The back of a sliding carriage needs closing so that spray and garnet can't reach the rails. The carriage surrounds a beam 300 high and 200 deep. Datum: middle of the beam's height on its front face, and middle of the carriage's length.

Two frames stand at the carriage's ends, 268 mm apart over their outsides. They reach 244 behind the datum, 236 up and 210 down. At the front, the carriage's main plate begins 64.5 in front of the datum. Underneath, a fixed keel runs through a slot 43 wide, centred 70 behind; another piece closes the part in front of it.

Bars with M5 threads lie flush with the frames' rear edges at 222 up and 196 down, threads at -95 and 45 along the carriage. The two lower threads also hold the cable chain's bracket, which lies against the outside of this part. A bundle of leads in a 25 mm grommet enters from behind at -92 along and 190 up. More leads climb the back from 260 behind the datum. 40 a year.

Three sides have to be closed between two frames, so one bent sheet is the natural answer: 2 mm S235, laser-cut with all its holes, folded twice and painted. It is 268 mm long, so it covers the frames' edges, and its inside lies against their top, back and bottom.

The top leg runs forward over the beam and stops 0.5 mm short of the main plate, close enough to shed spray without having to be forced in. The back is 450 mm high. The bottom leg ends 91.5 mm behind the datum, at the edge of the keel's slot. With its outer face 246 mm back, the cover stays clear of the leads behind it.

Four 5.5 mm holes meet the threads in the bars, and a 25 mm hole takes the grommet. The bends have a 2.5 mm inside radius. The sheet slides on from behind in one movement, so it comes off again, once the cable chain's bracket is off and the leads are untied and out of its hole, without touching rails or bellows.

The part in CadQuery (millimetres):

```python
"""X cover. The origin is the datum; x runs along the carriage, to the right as seen from the front, y up and z to the front."""

import cadquery as cq

KEEL_W = 40
KEEL_GAP = 1.5
SEAT_STOCK = 0.5  # on the rail bars and the root plate, ground off after welding
BAR_T = 20 - SEAT_STOCK
RAIL30_TOP = 45
BLOCK_TOP = BAR_T + RAIL30_TOP
SLOT_W = KEEL_W + 2 * KEEL_GAP
TIE_IN = 14
COVER_T = 2
X_ORIGIN = -2140
X_WIDTH = 200
X_AT = 2885
X_COLLAR = 268
X_BACK = 44
X_LOW, X_HIGH = -210, 236
X_SLOT = -70
ROOT_WAY = (-92, 190)
WAY_D = 25  # cable holes
HANGER_SCREWS_X = (650, 790)
CLEAR = {3: 3.4, 4: 4.5, 5: 5.5, 6: 6.6, 8: 9, 12: 13.5, 16: 18, 20: 22}

tie_places = (X_LOW + TIE_IN, X_HIGH - TIE_IN)
tie_screws = [x - X_ORIGIN - X_AT for x in HANGER_SCREWS_X]

t = COVER_T
r = 2.5  # inside radius of the bends
back, top, bottom = -X_WIDTH - X_BACK - t, X_HIGH + t, X_LOW - t  # outer faces
top_end, bottom_end = BLOCK_TOP - 0.5, X_SLOT - SLOT_W / 2
bend = r + t

cover = (
    cq.Workplane("YZ")
    .moveTo(top, top_end)
    .lineTo(top, back + bend)
    .tangentArcPoint((top - bend, back), relative=False)
    .lineTo(bottom + bend, back)
    .tangentArcPoint((bottom, back + bend), relative=False)
    .lineTo(bottom, bottom_end)
    .lineTo(bottom + t, bottom_end)
    .lineTo(bottom + t, back + bend)
    .tangentArcPoint((bottom + bend, back + t), relative=False)
    .lineTo(top - bend, back + t)
    .tangentArcPoint((top - t, back + bend), relative=False)
    .lineTo(top - t, top_end)
    .close()
    .extrude(X_COLLAR / 2, both=True)
)

screw_holes = (
    cq.Workplane("XY", origin=(0, 0, back))
    .pushPoints([(u, v) for u in tie_screws for v in tie_places])
    .circle(CLEAR[5] / 2)
    .extrude(t)
)
cable_hole = (
    cq.Workplane("XY", origin=(0, 0, back))
    .moveTo(*ROOT_WAY)
    .circle(WAY_D / 2)
    .extrude(t)
)

result = cover.cut(screw_holes).cut(cable_hole)
```
